One strut on each side of the shank joins an ankle link to the upright above it in a leg brace. The same piece should serve left and right; 4 a year.

Heights are above the ankle axis.
- The link has a recess 8 mm deep and 26 mm wide that starts at 48 mm. Its screw holes are 5.5 mm at 58 mm and 9 mm at 84 mm, for M5 and M8.
- The upright lies flat on the strut's outer face, with 6.2 mm holes for M6 at 133, 153, 173 and 193 mm. The strut uses the middle two, and the others set the leg's length.
- On the outer side a channel 18.4 mm wide laps over the strut's edges at that joint.
- When the foot hits its stop, each side carries 70 N m fore and aft at the ankle. This falls evenly to zero at 308 mm.
- The wearer's leg is close inside, so nothing may stand out there.

A straight bar does this job, so I saw it from 18 × 8 mm flat stock and only drill and tap it. The 8 mm fills the link's recess flush, and 18 mm enters the channel with 0.2 mm a side.

The weakest section is at the M8 thread, 84 mm up. The moment there is 70 × (308 - 84)/308 = 51 N m. With the hole taken out, the section modulus is 394 mm³, which gives 129 MPa. 7075 bears that with a good margin under repeated knocks.

All four holes are threads through the full 8 mm: M5 and M8 for the link, and two M6, 20 mm apart, for the upright. Screws go in from outside, and no nut faces the leg.

The strut runs from 48.5 to 182 mm. That leaves 0.5 mm to the link's shoulder, so the bar seats on its face and not on its end, and 9 mm beyond the top screw. It is symmetrical about its centreline and fits both sides.

The part in CadQuery (millimetres):

```python
"""Lower strut. Heights run along y, with the ankle axis at y = 100; the face toward the leg lies on z = 0."""

import cadquery as cq

ANKLE_Z = 100
STRUT_W, STRUT_T = 18, 8
ADJUST_Z, ADJUST_PITCH, STRUT_END = 273, 20, 9
ADJUST_HOLES = [ADJUST_Z + k * ADJUST_PITCH for k in (-2, -1, 0, 1)]  # the upright's holes; a leg set one hole shorter also needs the brace's heel springs and their guide rod 20 mm shorter
ADJUST_BOLTS = ADJUST_HOLES[1:3]
LINK_STEP = 48
LINK_SCREWS = ((58, 5), (84, 8))
LOWER_STRUT_ENDS = (ANKLE_Z + LINK_STEP + 0.5, ADJUST_Z + STRUT_END)

low, high = LOWER_STRUT_ENDS
strut = (
    cq.Workplane("XY", origin=(0, (low + high) / 2, 0))
    .box(STRUT_W, high - low, STRUT_T, centered=(True, True, False))
    .faces(">Z")
    .workplane(origin=(0, 0, 0))
    .pushPoints([(0, z) for z in ADJUST_BOLTS])
    .hole(6)
)
for rise, thread in LINK_SCREWS:
    strut = (
        strut.faces(">Z")
        .workplane(origin=(0, 0, 0))
        .pushPoints([(0, ANKLE_Z + rise)])
        .hole(thread)
    )

result = strut
```
